A small motor turns a toy quadcopter's propeller through one pair of spur gears. This is the driver.

- Motor shaft: plain, 1.0 mm across, standing 4.0 mm out of the motor's face. Full load 0.0007 N m at 42,000 rpm.
- Mating wheel: acetal, 56 teeth, module 0.3, 20° pressure angle, profile shift −0.25, teeth thinned by 0.055 mm. Its face runs from 1.7 to 3.5 mm from the motor's face.
- Centres 9.75 mm apart, opening slightly in damp air.
- Reduction between 6 and 6.5.
- Must pass, on the motor, through a 4.6 mm hole in a wall 0.8 mm thick against the motor's face.
- Quiet, with only a trace of grease.
- 800,000 a year.

Nine teeth give 56 / 9 = 6.22. So few teeth would be badly undercut at standard proportions, so the profile is shifted by +0.4, which thickens their roots. The teeth are thinned by only 0.03 mm, because damp air will open the centres.

The tooth load is small: 0.0007 N m / (1.35 mm × cos 20°) = 0.55 N. That allows a moulded pinion, and PA6 runs quietly against acetal.

At 3.0 mm wide it covers the wheel's 1.8 mm face with some to spare on both sides. It starts 0.8 mm from the motor. The tips are 3.5 mm across and clear the 4.6 mm hole.

A 0.95 mm bore presses onto the plain shaft, with 0.6 mm of nylon left under the tooth roots. Both ends of the bore are countersunk, so it can go on either way round.

The model, in build123d:

```python
"""Pinion. z = 0 is its end away from the motor, 3.8 mm from the motor's face; z runs toward the motor."""

import math
from build123d import *

RIB_DRAFT = 0.75
MODULE = 0.3
PINION_TEETH = 9
PINION_SHIFT = 0.4
PINION_BACKLASH = 0.03
PINION_WIDTH = 3
PINION_BORE = 0.95
UP = (Align.CENTER, Align.CENTER, Align.MIN)


def tan(degrees):
    return math.tan(math.radians(degrees))


def polar(radius, degrees):
    return radius * math.cos(math.radians(degrees)), radius * math.sin(math.radians(degrees))


def post(diameter, z0, z1, draft=RIB_DRAFT):
    """A round boss or core of that diameter at z0, which narrows toward z1."""
    way = Plane((0, 0, z0), z_dir=(0, 0, z1 - z0))
    return Solid.make_cone(diameter / 2, diameter / 2 - abs(z1 - z0) * tan(draft), abs(z1 - z0), way)


def spur(teeth, shift, backlash):
    """An involute outline, 20 degrees, with a tooth on +x."""
    pitch, pressure = MODULE * teeth / 2, math.radians(20)
    base, root, tip = pitch * math.cos(pressure), pitch - MODULE * (1.25 - shift), pitch + MODULE * (0.9 + shift)
    thickness = MODULE * (math.pi / 2 + 2 * shift * math.tan(pressure)) - backlash

    def flank(radius, side, turn):
        roll = math.acos(min(base / radius, 1))
        half = thickness / (2 * pitch) + math.tan(pressure) - pressure - math.tan(roll) + roll
        return polar(radius, turn + side * math.degrees(half))

    start, step, edges = max(base, root), 360 / teeth, []
    for turn in (k * step for k in range(teeth)):
        for side in (-1, 1):
            edges.append(Edge.make_three_point_arc(*(flank(r, side, turn) for r in (start, (start + tip) / 2, tip))))
            if root < base:
                edges.append(Edge.make_line(flank(root, side, turn), flank(base, side, turn)))
        edges.append(Edge.make_line(flank(tip, -1, turn), flank(tip, 1, turn)))
        edges.append(Edge.make_line(flank(root, 1, turn), flank(root, -1, turn + step)))
    return Face(Wire(edges))


with BuildPart() as part:
    extrude(spur(PINION_TEETH, PINION_SHIFT, PINION_BACKLASH), amount=PINION_WIDTH, dir=(0, 0, 1))
    Cylinder(PINION_BORE / 2, PINION_WIDTH, align=UP, mode=Mode.SUBTRACT)
    add(post(PINION_BORE + 0.25, PINION_WIDTH, PINION_WIDTH - 0.35, 22), mode=Mode.SUBTRACT)
    add(post(PINION_BORE + 0.25, 0, 0.35, 22), mode=Mode.SUBTRACT)

result = part.part
```
